Body shell, one a year, for a 1.2 kg table-top rover in dry soil; it carries everything. Datum: ground and centreline, mm; front is −y.

Deck top, z 101: M3 screws at (x,y) (±35,11), (±35,66), (±25,69), (±17,−11), (±13,−49.5), (±20.65,−30.6), (±20.65,−22.2), (0,26.5), (0,49.5); grommet 17 at (0,73).

Sides, x ±42: 6 axle at (y,z) (−2,86); M3 pivot screw at (−57,81.5). Round it a 5.5 pin swings at radius 13 from −19° to 45°, and an M3 screw at radius 23 from 13° to 29°, measured from +y upward. The shell stops both. A 6 square bar, pivoted at (38,92) on the centreline, stops at ±6°.

Front, y −70: sonar cans 16 at (x,z) (±13,68), crystal 10×3.6 at (0,76), M3 at (±27,68).

Rear, y 88: switch 19.2×12.9 at (−21,86); M3 screws at (8,86) and (32,86), whose bracket takes 20 N.

One shell a year rules out press tools, so it is a single blank of 1.5 mm 5052-H32, laser-cut and folded to an inner radius of 1.5. The deck runs on into a 45° brow, a nose plate and a rear wall, and its sides fold down as skirts. The skirts end 0.5 short of the end plates, with 1.5 reliefs at the folds, so the corners need no welding.

The nose plate reaches down to z 56 to surround the sonar cans. Clinch nuts in 4.2 holes give the pivot and bracket screws the thread that thin sheet lacks.

Arc slots 6.4 and 3.4 wide guide the pin and the screw, and their ends are the stops. The bar passes through windows 8 wide, whose sills stop it at 92 − 3/cos 6° − 42 × tan 6° = 84.6.

The holes at x ±35 come within 2.4 of the folds and would distort, so they are drilled after bending. Then the shell is tumbled and anodised.

CAD program (CadQuery, mm):

```python
"""Body shell."""

from math import cos, degrees, radians, sin, tan
import cadquery as cq


def pin_row(count, pitch):
    return [(k - (count - 1) / 2) * pitch for k in range(count)]


SIDES = -1, 1
M3_CLEAR = 3.4
M3_CLOSE = 3.2
CLINCH_HOLE = 4.2
END_PLAY = 0.25
TT_WIDE = 18.8
TT_HOLE_X = 20.6
TT_SHOULDER = 0.8
SHEET, BEND_R, SEAM, RELIEF = 1.5, 1.5, 0.5, 1.5
BODY_HALF, DECK_Z, SKIRT_Z = 42, 101, 72
NOSE_Y, BROW = -70, 14
TAIL_Y = 88
CHIN_Z, CHIN_CUT = 56, 9
INNER_HALF, CEILING_Z = BODY_HALF - SHEET, DECK_Z - SHEET
GROMMET_Y = 73
GROMMET_HOLE = 17
PANEL_Z, SWITCH_X, SWITCH_CUT = 86, -21, (19.2, 12.9)  # KCD1 rocker switch in the rear wall
STOP_X = 20
SHELF_SCREWS = [(STOP_X + dx, PANEL_Z) for dx in pin_row(2, 24)]
SONAR_Z = 68
SONAR_CAN_D = 16
SONAR_PITCH = 26
SONAR_CRYSTAL_Z, SONAR_SCREW_X = 8, 27
ROCKER_PIVOT = (-2, 86)
STOP_HEAD, STOP_SLOT = 5.5, 6.4  # the pin that swings round the pivot, and its slot
AXLE_D = 6
BAR_Y = 38
BAR_Z = 92
BAR = 6
BAR_SWING = 6
CLEVIS_SCREW_Y = 11.5
CLEVIS_SCREWS = [(0, BAR_Y + k * CLEVIS_SCREW_Y) for k in (-1, 1)]
LINK_SLOPE = 41
LIFT_DROP, LIFT_RISE = 4, 60  # degrees: the pin swings from LINK_SLOPE + LIFT_DROP to LINK_SLOPE - LIFT_RISE
UPPER_PIVOT, LOWER_PIVOT = (-47, 113.5), (-57, 81.5)
FLANGE_T = 1
LINK_X = BODY_HALF + FLANGE_T + END_PLAY
LINK_TAIL = 13
DEPTH_RISE = 12
DEPTH_CLAMP_R = 23
DEPTH_CLAMP_ANGLE = 25
LIFT_MOTOR_X = LINK_X - TT_SHOULDER - TT_WIDE
BRACKET = (6, 14, 26)
BRACKET_PITCH = 8.4
BRACKET_X, BRACKET_Y = LIFT_MOTOR_X - BRACKET[0] / 2, UPPER_PIVOT[0] + TT_HOLE_X
BRACKET_SCREWS = [(s * BRACKET_X, BRACKET_Y + dy) for s in SIDES for dy in pin_row(2, BRACKET_PITCH)]
POST_X, POST_YS = 35, (11, 66)
POSTS = [(s * POST_X, y) for s in SIDES for y in POST_YS]
FRONT_SPACERS = [(s * 13, -49.5) for s in SIDES]
BOARD_HOLES = [(s * x, y) for s in SIDES for x, y in ((17, -11), (25, 69))]


def rounded_outline(corners):
    """A sketch through corners (x, y, radius)."""
    points = [c[:2] for c in corners]
    sketch = cq.Sketch().polygon(points + points[:1])
    for x, y, radius in corners:
        if radius:
            sketch = sketch.vertices(cq.selectors.NearestToPointSelector((x, y, 0))).fillet(radius).reset()
    return sketch


def polar(centre, radius, angle):
    return centre[0] + radius * cos(radians(angle)), centre[1] + radius * sin(radians(angle))


def stop_slot(centre, radius, start, end, pin=STOP_HEAD, wide=STOP_SLOT):
    """An arc slot whose ends stop a pin at the angles start and end."""
    short = degrees((wide - pin) / 2 / radius)
    first, middle, last = start + short, (start + end) / 2, end - short
    inner, outer = radius - wide / 2, radius + wide / 2
    return (
        cq.Workplane("YZ")
        .moveTo(*polar(centre, inner, first))
        .threePointArc(polar(centre, inner, middle), polar(centre, inner, last))
        .threePointArc(polar(polar(centre, radius, last), wide / 2, last + 90), polar(centre, outer, last))
        .threePointArc(polar(centre, outer, middle), polar(centre, outer, first))
        .threePointArc(polar(polar(centre, radius, first), wide / 2, first - 90), polar(centre, inner, first))
        .close()
        .extrude(BODY_HALF)
    )


outer_r, slant = BEND_R + SHEET, tan(radians(22.5))
brow_y, brow_z = NOSE_Y + BROW, DECK_Z - BROW
spine = rounded_outline([
    (NOSE_Y, CHIN_Z, 0), (NOSE_Y + SHEET, CHIN_Z, 0), (NOSE_Y + SHEET, brow_z - SHEET * slant, BEND_R),
    (brow_y + SHEET * slant, CEILING_Z, BEND_R), (TAIL_Y - SHEET, CEILING_Z, BEND_R), (TAIL_Y - SHEET, SKIRT_Z, 0),
    (TAIL_Y, SKIRT_Z, 0), (TAIL_Y, DECK_Z, outer_r), (brow_y, DECK_Z, outer_r), (NOSE_Y, brow_z, outer_r)])
deck_front, deck_rear, deck_half = brow_y + outer_r * slant, TAIL_Y - outer_r, BODY_HALF - outer_r
fold_front, fold_rear, fold_z = deck_front + RELIEF, deck_rear - RELIEF, DECK_Z - outer_r
inset, step_z = SHEET + SEAM, fold_z - RELIEF
skirt = rounded_outline([
    (NOSE_Y + inset, SKIRT_Z, 1), (TAIL_Y - inset, SKIRT_Z, 1), (TAIL_Y - inset, step_z, 0), (fold_rear, step_z, 0),
    (fold_rear, fold_z, 0), (fold_front, fold_z, 0), (fold_front, step_z, 0),
    (brow_y + inset * slant - (DECK_Z - inset - step_z), step_z, 0), (NOSE_Y + inset, brow_z - inset * slant, BEND_R)])
lift_stop = stop_slot(LOWER_PIVOT, LINK_TAIL, LINK_SLOPE - LIFT_RISE, LINK_SLOPE + LIFT_DROP)
depth_slot = stop_slot(LOWER_PIVOT, DEPTH_CLAMP_R, DEPTH_CLAMP_ANGLE - DEPTH_RISE, DEPTH_CLAMP_ANGLE + LIFT_DROP, 3, M3_CLEAR)
window_z = BAR_Z - BAR / 2 / cos(radians(BAR_SWING)) - BODY_HALF * tan(radians(BAR_SWING))

# nose plate, brow, deck and rear wall
body = cq.Workplane("YZ").placeSketch(spine).extrude(BODY_HALF, both=True)
deck_edges = (
    cq.Workplane("XY", origin=(0, 0, DECK_Z))
    .pushPoints([(s * (deck_half + 2), (deck_front + deck_rear) / 2) for s in SIDES])
    .rect(4, deck_rear - deck_front)
    .extrude(-SHEET)
)
reliefs = (
    cq.Workplane("XY", origin=(0, 0, DECK_Z))
    .pushPoints([(s * deck_half, y) for s in SIDES for y in (deck_front + RELIEF / 2, deck_rear - RELIEF / 2)])
    .rect(SHEET, RELIEF)
    .extrude(-SHEET)
)
body = body.cut(deck_edges).cut(reliefs)

# skirts with their folds
fold = (
    cq.Workplane("XZ", origin=(0, fold_rear, 0))
    .moveTo(INNER_HALF, fold_z)
    .lineTo(BODY_HALF, fold_z)
    .threePointArc(polar((deck_half, fold_z), outer_r, 45), (deck_half, DECK_Z))
    .lineTo(deck_half, CEILING_Z)
    .threePointArc(polar((deck_half, fold_z), BEND_R, 45), (INNER_HALF, fold_z))
    .close()
    .extrude(fold_rear - fold_front)
)
pivot_holes = (
    cq.Workplane("YZ")
    .pushPoints([LOWER_PIVOT])
    .circle(CLINCH_HOLE / 2)
    .pushPoints([ROCKER_PIVOT])
    .circle((AXLE_D + 0.1) / 2)
    .extrude(BODY_HALF)
)
side = (
    cq.Workplane("YZ", origin=(INNER_HALF, 0, 0))
    .placeSketch(skirt)
    .extrude(SHEET)
    .cut(lift_stop)
    .cut(depth_slot)
    .cut(pivot_holes)
    .union(fold)
)
body = body.union(side).union(side.mirror("YZ"))

# windows for the differential bar; their sills are its stops
windows = (
    cq.Workplane("XY", origin=(0, BAR_Y, window_z))
    .pushPoints([(s * BODY_HALF, 0) for s in SIDES])
    .box(2 * outer_r + SHEET, BAR + 2, DECK_Z - window_z, centered=(True, True, False))
)
body = body.cut(windows)

# deck
deck_holes = (
    cq.Workplane("XY", origin=(0, 0, DECK_Z))
    .pushPoints(POSTS + FRONT_SPACERS + BOARD_HOLES + BRACKET_SCREWS + CLEVIS_SCREWS)
    .circle(M3_CLOSE / 2)
    .pushPoints([(0, GROMMET_Y)])
    .circle(GROMMET_HOLE / 2)
    .extrude(-SHEET)
)
body = body.cut(deck_holes)

# nose plate
nose_cuts = (
    cq.Workplane("XZ", origin=(0, NOSE_Y, 0))
    .pushPoints([(s * SONAR_PITCH / 2, SONAR_Z) for s in SIDES])
    .circle(SONAR_CAN_D / 2 + 0.3)
    .pushPoints([(s * SONAR_SCREW_X, SONAR_Z) for s in SIDES])
    .circle(M3_CLEAR / 2)
    .pushPoints([(0, SONAR_Z + SONAR_CRYSTAL_Z)])
    .slot2D(11, 4.4)
    .pushPoints([(s * BODY_HALF, CHIN_Z) for s in SIDES])
    .polygon(4, 2 * CHIN_CUT)
    .extrude(-SHEET)
)
body = body.cut(nose_cuts)

# rear wall
rear_cuts = (
    cq.Workplane("XZ", origin=(0, TAIL_Y, 0))
    .pushPoints([(SWITCH_X, PANEL_Z)])
    .rect(*SWITCH_CUT)
    .pushPoints(SHELF_SCREWS)
    .circle(CLINCH_HOLE / 2)
    .extrude(SHEET)
)
result = body.cut(rear_cuts)
```
